Inside a robot's hip drive, this shaft joins the motor's magnet ring to the sun gear of a 20:1 reducer, at up to 2,400 rpm and 3.9 N m, reversing all the time. From the front face of the front bearing, going back, it meets: two 15 × 24 × 5 bearings at 0 to 5 mm and 22.6 to 27.6 mm; a magnet ring of 51 mm bore and 61.8 mm outside at 6.7 to 23.7 mm; the sun's 10 mm shank, plain at first and knurled to 9.6 mm from 6.5 to 12.5 mm; and an encoder ring of 13 mm bore at 29.7 to 31.2 mm. A 3 mm stem that turns with the output passes right through, and carries a 5 mm encoder magnet at 30 to 31.2 mm. The drives are greased and closed, and 2,000 shafts are needed a year.

Rotor inertia counts 20² = 400 times at the joint, so the shaft is 7075 and mostly air. Everything that must run true is round and on one axis, which makes it a turned part. Five windows are then milled through, leaving a 1.8 mm rim and spokes 2.2 mm wide. At peak torque each spoke carries 3.9 / 5 / 0.0237 = 33 N at the rim, which even as a plain cantilever means only about 33 MPa.

The magnet ring is bonded on a 50.97 mm land against a collar that sets its place. Both journals are 15.01 mm, with low shoulders that touch only the inner rings. The sun's bore is 10 mm under the front bearing and narrows to 9.5 mm 1 mm behind it. The knurl bites only there, so pressing it in doesn't swell the journal. Behind the sun a 6 mm bore clears the stem and its 5 mm magnet.

The part in build123d (millimetres):

```python
"""Hip rotor shaft. z points forward from the mounting face of the drive's housing; the front bearing's front face lies at z = -16.8."""

import math
from types import SimpleNamespace as Sizes
from build123d import *

SIDES = {1: "left", -1: "right"}
LEAD_IN = 0.5
SLIP = 0.04
SEAT_PRESS = 0.01  # on a dowel, and between a bearing's ring and a turned or ground seat
BEARINGS = {"6700": (10, 15, 4), "6801": (12, 21, 5), "6802": (15, 24, 5), "6001": (12, 28, 8), "GE15C": (15, 26, 12)}
KNURL = Sizes(teeth=18, over=0.09, under=0.2, step=0.5, past=1.5, length=6)  # on the end of a sun's shank; over and under count from the diameter of its bore, which is narrower there by step; past: from the rotor's bearing to the knurl
LIP, FLANGE, PILOT = 2, 5, 2  # housing's lip over the bearing; flange's thickness; how deep a link takes the flange
BULKHEAD, BEARING_LIP, END_PLATE, BOARD_LAND, CAP_SKIN = 3, 0.8, 2.5, 2, 1.5
MAGNET_H, MAGNET_SUNK, MAGNET_GAP = 1.5, 1.5, 0.4  # the encoder magnets begin this far behind the motor's room, and clear the end plate
WAVE = Sizes(fitted=0.9, free=1.6, waves=3, play=0.2, sizes={"6802": (19.5, 0.25), "6700": (12, 0.15)})  # the washer that preloads a rotor's bearings: bore, thickness
LEG_BOARD = Sizes(d=82, t=1.6, screw_r=38, room=5.4, socket=(16, 5), socket_l=9, mouth=40, plug_l=16, cable=5.5, pins=(31.6, 6.5), hole=2, lead=1.6, lead_r=36.5, lead_pitch=3.2, amps=40,
                  magnet_d=26, probe=(33, 140), kind="Leg")


def drive_sizes(**given):
    """Adds the levels along the axis, from front to back. ring: pitch and outer diameter; suns: pitch diameter, width and planets of the output and the input stage."""
    s = Sizes(**given)
    s.ratio = round(math.prod(1 + s.ring[0] / sun for sun, width, planets in s.suns))
    s.face = s.nose_h + FLANGE - LIP - PILOT  # of the link on the flange
    s.lip = s.nose_h - LIP
    s.gear = s.lip - s.bearing[2]
    s.plate = s.gear - 2  # the output carrier's back
    s.thread = s.lip - s.plate - 0.5  # depth of the bolts' holes in it
    s.middle = s.plate - s.suns[0][1]  # the middle carrier's front
    s.planets = s.middle - 1  # the input stage's front
    s.wall = s.planets - s.suns[1][1] - 0.5
    s.split = s.wall - BULKHEAD / 2
    s.knurl = s.wall - BEARING_LIP - BEARINGS[s.rotor_bearing][2] - KNURL.past
    s.coil = s.wall - BULKHEAD - 1
    s.stack = s.coil - (s.motor.length - s.motor.stack) / 2
    s.end = s.coil - s.motor.length - 1
    s.mouth = s.end - 1
    s.cap_h = BOARD_LAND + s.board.t + s.board.room + CAP_SKIN
    s.back = s.end - END_PLATE - s.cap_h
    return s


HIP = drive_sizes(
    name="Hip", kind="Hip", d=96, waist=96, nose_d=80, nose_h=8, bearing=(45, 70, 10), flange_d=52, gear_d=82, ring=(66, 72), module=0.55, suns=((22, 5.5, 5), (16.5, 3, 3)), shank=10, stem=3,
    motor=Sizes(d=85, stack=13, length=24, gap_d=63, bore=51, rim=2.2, slots=18, poles=20, rated=1.4, peak=3.9, rpm=2400, grams=(332, 120)),
    rotor_bearing="6802", board=LEG_BOARD, throat=82, coil_r=35, lead_hole=8.5, dome=None, cap_bore=83, spokes=5, windows=(25.5, 18), hollow=26,
    mount=Sizes(m=4, r=44.5, angles=range(0, 360, 45), used=(0, 45, 135, 180, 225, 315), depth=7.5),
    bolts=Sizes(m=6, r=18, angles=range(45, 360, 90)), pins=Sizes(d=5, angles=(0, 180)), centre=(4, 10),
    gear_screws=Sizes(m=2.5, r=37.5, angles=[22.5 + a for a in range(0, 360, 45)], length=20), cap_screws=Sizes(m=2.5, r=45.25, angles=range(30, 360, 60), length=40, sunk=5))
SPOKES = Sizes(hub=10, rim=1.8, w=2.2, tool=3.2)  # of the large rotor shafts


def outline(corners):
    """A face through corners (x, y), or (x, y, radius) where one is rounded."""
    points = [Vector(c[0], c[1]) for c in corners]
    ends, edges = [], []
    for before, at, after, corner in zip(points[-1:] + points[:-1], points, points[1:] + points[:1], corners):
        if len(corner) < 3:
            ends.append((at, at))
            continue
        a, b = (before - at).normalized(), (after - at).normalized()
        half = math.acos(a.dot(b)) / 2
        reach, middle = corner[2] / math.tan(half), (a + b).normalized() * (corner[2] / math.sin(half) - corner[2])
        ends.append((at + a * reach, at + b * reach))
        edges.append(Edge.make_three_point_arc(ends[-1][0], at + middle, ends[-1][1]))
    edges += [Edge.make_line(p[1], q[0]) for p, q in zip(ends, ends[1:] + ends[:1]) if (p[1] - q[0]).length > 1e-6]
    face = Face(Wire.combine(edges)[0])
    return face if face.normal_at().Z > 0 else -face


def disc(r, at=(0, 0)):
    return Pos(*at) * Face(Wire.make_circle(r))


def oblong(x0, x1, y0, y1, r=0):
    return outline([(x, y, r) if r else (x, y) for x, y in ((x0, y0), (x1, y0), (x1, y1), (x0, y1))])


def inset(shape, by):
    return Face(shape.faces()[0].outer_wire().offset_2d(-by))


def milled(shape, r):
    """A pocket's outline with its corners rounded for a cutter of radius r."""
    return inset(inset(shape, r), -r)


def slab(shape, z0, z1, at=Location()):
    """A sketch, extruded from one height to another."""
    return [at * Solid.extrude(Pos(0, 0, z0) * face, (0, 0, z1 - z0)) for face in shape.faces()]


def pocket(shape, z0, z1, at=Location()):
    add(slab(shape, z0, z1, at), mode=Mode.SUBTRACT)


def chamfered(profile):
    """A turned profile of corners (r, z), or (r, z, chamfer), as plain points."""
    points = []
    for before, at, after in zip(profile[-1:] + profile[:-1], profile, profile[1:] + profile[:1]):
        for other in (before, after) if len(at) > 2 else ():
            share = at[2] / math.dist(at[:2], other[:2])
            points.append((at[0] + (other[0] - at[0]) * share, at[1] + (other[1] - at[1]) * share))
        if len(at) == 2:
            points.append(at)
    return points


def turned(profile):
    return Solid.revolve(Plane.XZ * outline(chamfered(profile)), 360, Axis.Z)


WASHER_SEAT = -MAGNET_SUNK + MAGNET_GAP + BEARING_LIP
REAR_BEARING = WASHER_SEAT + WAVE.fitted


def shaft_profile(s):
    d, outer, width = BEARINGS[s.rotor_bearing]
    front, back, tip, magnets = s.wall - BEARING_LIP, s.end + REAR_BEARING, s.end - MAGNET_SUNK, s.stack + 2
    journal, stub, hub, bore = (d + SEAT_PRESS) / 2, (d - 2 - SLIP) / 2, (s.motor.bore - 0.03) / 2, s.stem / 2 + 1.5
    grip, floor, step = (s.shank - KNURL.step) / 2, s.knurl - KNURL.length - 1, s.knurl + KNURL.step
    return [(s.shank / 2, front, 0.3), (journal, front, 0.3), (journal, front - width), (d / 2 + 0.8, front - width), (d / 2 + 0.8, front - width - 0.4), (hub + 1.5, front - width - 0.4),
            (hub + 1.5, magnets), (hub, magnets), (hub, back + width + 0.4, LEAD_IN), (d / 2 + 0.8, back + width + 0.4), (d / 2 + 0.8, back + width), (journal, back + width),
            (journal, tip, 0.3), (stub, tip), (stub, tip - MAGNET_H, 0.3), (bore, tip - MAGNET_H), (bore, floor), (grip, floor), (grip, step), (s.shank / 2, step + KNURL.step)]


s = HIP

p, d = SPOKES, s.motor.bore
with BuildPart() as part:
    add(turned(shaft_profile(s)))
    if s.spokes:
        window = (disc(d / 2 - p.rim) - disc(p.hub)) & oblong(0, d, -d, d)
        for k in SIDES:
            window -= Rot(Z=k * 180 / s.spokes) * oblong(-d, d, -k * p.w / 2, k * d)
        pocket(Compound([Rot(Z=360 * i / s.spokes) * milled(window, p.tool) for i in range(s.spokes)]), s.end, s.wall)

result = part.part
```
